The camera gimbal of an inspection drone hangs from four rubber dampers that stand on the aircraft's frame. Your part joins the two.

Datum: the gimbal's upright axis, x lengthwise, y across. The dampers stand at (±13.5, ±15) mm, and each has a plain neck of 3.4 mm that is glued into a plate 2 mm thick. Between them the frame has a round hole of 30 mm, through which the gimbal's top motor, 26 mm in diameter, reaches up to your part. The motor's back is flat and has M2 threads at y ±8.5. A cable bundle leaves it on the axis, in a grommet for a 5 mm hole.

Gimbal and camera weigh 0.4 kg; allow for three times that in gusts and landings. If a damper tears, the camera must not fall off. Every gram counts. We need 3,000 a year.

The dampers' necks settle the thickness at 2 mm. Aluminium 5052 at that gauge is light and more than strong enough: 12 N, shared by two sides and acting 6.5 mm from the damper rows, bends a 35 mm wide plate with less than 2 MPa.

The outline is 35 × 38 mm, which puts 4 mm of metal outside each damper's centre, with corners rounded to match. It also answers the torn damper. The plate lies above the frame and is larger than the 30 mm hole, so it can't drop through.

Laser cutting gives all seven holes in one pass: four of 3.5 mm for the dampers, two of 2.4 mm for the motor's screws, which go in from above, and one of 5 mm on the axis for the grommet. Tumbling takes off the burr that would cut the rubber. There is no bend.

CAD program (build123d, mm):

```python
"""Damper plate, drawn where it sits in the aircraft: the gimbal's upright axis is at x = -152, y = 0, and the plate's underside at z = 113."""

import math
from build123d import *

THIN = 2
CLEAR = {2: 2.4, 3: 3.4, 4: 4.5, 5: 5.5, 6: 6.6, 10: 11}  # clearance holes
PAN_X = -152
PAN_Z = 100
DAMPERS = (13.5, 15)
TILT_X = -166
TILT_Z = 49
YOKE_X = -122
GIMBAL_T = 2.5
GIMBAL_H = 13
GIMBAL_HOLES = 8.5
GIMBAL_BORE = 5
CAMERA_W = 29


def slope(degrees):
    return math.tan(math.radians(degrees))


def four(x, y):
    return [(x, y), (-x, y), (-x, -y), (x, -y)]


def span(x0, x1, y0, y1, r=0):
    """The corners of a rectangle."""
    return [(x0, y0, r), (x1, y0, r), (x1, y1, r), (x0, y1, r)]


def oblong(length, width, r=0, x=0, y=0):
    return span(x - length / 2, x + length / 2, y - width / 2, y + width / 2, r)


def outline(points, plane=Plane.XY):
    """A face through corners (x, y) or (x, y, radius)."""
    spots, arcs = [Vector(p[0], p[1]) for p in points], []
    for k, (at, p) in enumerate(zip(spots, points)):
        r = p[2] if len(p) > 2 else 0
        u, v = (spots[k - 1] - at).normalized(), (spots[(k + 1) % len(spots)] - at).normalized()
        half = math.acos(max(-1, min(1, u.dot(v)))) / 2
        arcs.append((at + u * (r / math.tan(half)), at + (u + v).normalized() * (r / math.sin(half) - r), at + v * (r / math.tan(half))) if r else (at,))
    edges = []
    for arc, following in zip(arcs, arcs[1:] + arcs[:1]):
        edges += [Edge.make_three_point_arc(*arc)] if len(arc) == 3 else []
        edges += [Edge.make_line(arc[-1], following[0])] if (arc[-1] - following[0]).length > 1e-6 else []
    face = Face(Wire(edges))
    return plane * (face if face.normal_at().Z > 0 else -face)


def peg(x, y, d, z0, z1, draft=0, plane=Plane.XY):
    """A round post of diameter d at z0, which narrows toward z1."""
    foot = Plane(plane.from_local_coords((x, y, z0)), x_dir=plane.x_dir, z_dir=plane.z_dir * (z1 - z0))
    high = abs(z1 - z0)
    return Solid.make_cone(d / 2, d / 2 - high * slope(draft), high, foot) if draft else Solid.make_cylinder(d / 2, high, foot)


def seat(at, up, x=None):
    """The place of a piece whose z points along up."""
    return Location(Plane(at, x_dir=x, z_dir=up))


def seats(spots, z, plane=Plane.XY, way=1):
    """The places of screws whose heads bear on that plane at height z."""
    return [seat(plane.from_local_coords((x, y, z)), plane.z_dir * way) for x, y in spots]


def moved(spots, x, y):
    return [(p[0] + x, p[1] + y, *p[2:]) for p in spots]


DAMPER_AT = moved(four(*DAMPERS), PAN_X, 0)
YOKE_Y, PAN_ARM_X = CAMERA_W + GIMBAL_H, YOKE_X + GIMBAL_T + GIMBAL_H
GIMBAL = {"pan": seat((PAN_X, 0, PAN_Z + GIMBAL_H), (0, 0, -1), (0, 1, 0)), "roll": seat((PAN_ARM_X, 0, TILT_Z), (-1, 0, 0), (0, 1, 0)),
          "tilt": seat((TILT_X, -YOKE_Y, TILT_Z), (0, 1, 0), (0, 0, 1)), "idler": seat((TILT_X, YOKE_Y, TILT_Z), (0, -1, 0), (0, 0, 1))}
GIMBAL_SCREWS = [(GIMBAL_HOLES, 0), (-GIMBAL_HOLES, 0)]


def gimbal_holes(motor, z):
    """Two screws and the cable's way, in the plate that lies on a motor's back (z = 0) or face."""
    return [peg(x, y, d, z - 3, z + 3).moved(GIMBAL[motor]) for (x, y), d in [((0, 0), GIMBAL_BORE)] + [(spot, CLEAR[2]) for spot in GIMBAL_SCREWS]]


with BuildPart() as plate:
    extrude(outline(oblong(2 * DAMPERS[0] + 8, 2 * DAMPERS[1] + 8, 4, PAN_X), Plane.XY.offset(PAN_Z + GIMBAL_H)), THIN)
    with Locations(*seats(DAMPER_AT, PAN_Z + GIMBAL_H)):
        Hole(3.5 / 2, THIN)
    add(gimbal_holes("pan", 0), mode=Mode.SUBTRACT)

result = plate.part
```
